Under the lifting head of a laboratory pipettor, a plate must keep two 21 mm ball bushings in their bores, close the drive above it against fingers and splashes, and hold the pin that lands on a depth stop with up to 300 N. Measured from the midpoint between the shaft axes (x right, y rear), the 12 mm shafts pass at x = ±45, the 12 mm tube of a gas spring must pass in assembly at (−25.25, −2), and the pin's 5.04 mm spigot, which stands on an 8 mm shoulder, presses in at (60.5, −15). The aluminium carrier above has M4 threads at (±45, −19) and (±35, 10); its underside reaches from y = −26 to 14, and to x = ±70 from the front back to y = −13 and ±57.5 behind that. The pump block stands against the carrier's front at y = −26 and reaches 5 mm below its underside. Yearly need: 200.

One flat piece can do all three jobs, so I laser-cut it from 2 mm stainless 304, which stands splashes and gives the pin a hard seat. It measures 140 × 39.5 mm and covers the carrier's underside, including the open channel of the drive, up to 0.5 mm from the pump block. With its front edge at y = −26, flush with the carrier, the plate could stand 0.25 mm proud by the play of its screws and hold the block off the carrier. The edge therefore lies at y = −25.5, which leaves a gap of 0.25 to 0.75 mm. That is too narrow for a finger, and the block, which reaches 3 mm below the plate, shields it from splashes in front.

The shaft holes are 13 mm. That leaves 0.5 mm round each shaft, yet the plate still laps the 21 mm bushings by 4 mm all round. The gas spring gets the same 13 mm hole.

The pin's hole is cut small and reamed to 5 mm, so the 5.04 mm spigot has 0.04 mm of press. The landing force pushes the pin's shoulder up against the plate, and most of that shoulder lies under solid carrier. The plate is therefore squeezed more than bent, and 2 mm is enough. Four 4.5 mm clearance holes take the M4 screws.

CAD program (build123d, mm):

```python
"""Striker plate. Keeps the lower bushings in, shuts slide and lead screw off from below, and carries the pin that lands on the depth posts.

z = 0 is its underside; the midpoint between the shaft axes lies at x = 0, y = 65."""

import math
from typing import NamedTuple
from build123d import *

UP = (0, 0, 1)
SIDES = (-1, 1)
ON_BASE = (Align.CENTER, Align.CENTER, Align.MIN)
CLEAR = {3: 3.4, 4: 4.5, 5: 5.5}
CBORE = {3: 6, 4: 7.5}
DRILL_POINT = 140
POST_X = 60.5
POST_Y = 50
BLOCK_X = 25.25
SHAFT_X = 45
SHAFT_Y = 65
GAS_X = -BLOCK_X
GAS_Y = 63
CARRIER_FRONT = 39
CARRIER_REAR = 79
FLANGE_HALF = 70
CARRIER_SCREWS = [(s * x, y) for s in SIDES for x, y in ((SHAFT_X, 46), (35, 75))]
SHAFT_HOLE = 13
STRIKER_T = 2
STRIKER_GAP = 0.5  # keeps the front edge clear of the pump block, whatever the screws' play
ANVIL_SPIGOT = 5


class Holes(NamedTuple):
    """Like holes in one face: where they start, the way the face looks, and what each tool cuts."""

    at: list
    out: tuple
    drill: float
    depth: float
    through: bool = False
    flat: bool = False
    cbore: tuple = None
    sink: float = None
    tap: tuple = None
    ream: tuple = None


def level(points, z):
    return [(x, y, z) for x, y in points]


def plain(at, out, d, thickness):
    return Holes(at, out, d, thickness, through=True)


def clearance(at, out, m, thickness, sunk=0):
    return Holes(at, out, CLEAR[m], thickness, through=True, cbore=(CBORE[m], sunk) if sunk else None)


def places(at, out, lift=0):
    return [Plane(Vector(p) + Vector(out) * lift, z_dir=out).location for p in at]


def cutter(h):
    """All that the tools take out of one hole, along -z."""
    with BuildPart() as tool:
        for d, depth in filter(None, ((h.drill, h.depth), h.cbore, h.tap, h.ream)):
            with Locations((0, 0, -depth)):
                Cylinder(d / 2, depth, align=ON_BASE)
        if h.sink:
            with Locations((0, 0, -h.sink / 2)):
                Cone(0, h.sink / 2, h.sink / 2, align=ON_BASE)
        if not (h.through or h.flat):
            point = h.drill / 2 / math.tan(math.radians(DRILL_POINT / 2))
            with Locations((0, 0, -h.depth - point)):
                Cone(0, h.drill / 2, point, align=ON_BASE)
    return tool.part


def drill(groups):
    """Cuts these holes in the part that is being built."""
    for h, tool in [(h, cutter(h)) for h in groups]:
        with Locations(*places(h.at, h.out)):
            add(tool, mode=Mode.SUBTRACT)


def both(half):
    return -half, half


def outline(points, radius=0, corners=None):
    """A polygon, with all corners or the numbered ones rounded."""
    with BuildSketch() as sketch:
        with BuildLine():
            Polyline(*points, close=True)
        make_face()
        if radius:
            chosen = [points[k] for k in corners] if corners else points
            fillet([v for v in sketch.vertices() if any(math.dist((v.X, v.Y), p) < 0.01 for p in chosen)], radius)
    return sketch.sketch


def rectangle(x, y, radius=0):
    return outline([(x[0], y[0]), (x[1], y[0]), (x[1], y[1]), (x[0], y[1])], radius)


SHAFTS = [(s * SHAFT_X, SHAFT_Y) for s in SIDES]
STRIKER_HOLES = [plain(level([*SHAFTS, (GAS_X, GAS_Y)], STRIKER_T), UP, SHAFT_HOLE, STRIKER_T), clearance(level(CARRIER_SCREWS, STRIKER_T), UP, 4, STRIKER_T),
                 Holes([(POST_X, POST_Y, STRIKER_T)], UP, ANVIL_SPIGOT - 0.3, STRIKER_T, True, ream=(ANVIL_SPIGOT, STRIKER_T))]


def striker_outline():
    return rectangle(both(FLANGE_HALF), (CARRIER_FRONT + STRIKER_GAP, CARRIER_REAR), 2)


with BuildPart() as plate:
    extrude(striker_outline(), STRIKER_T)
    drill(STRIKER_HOLES)

result = plate.part
```
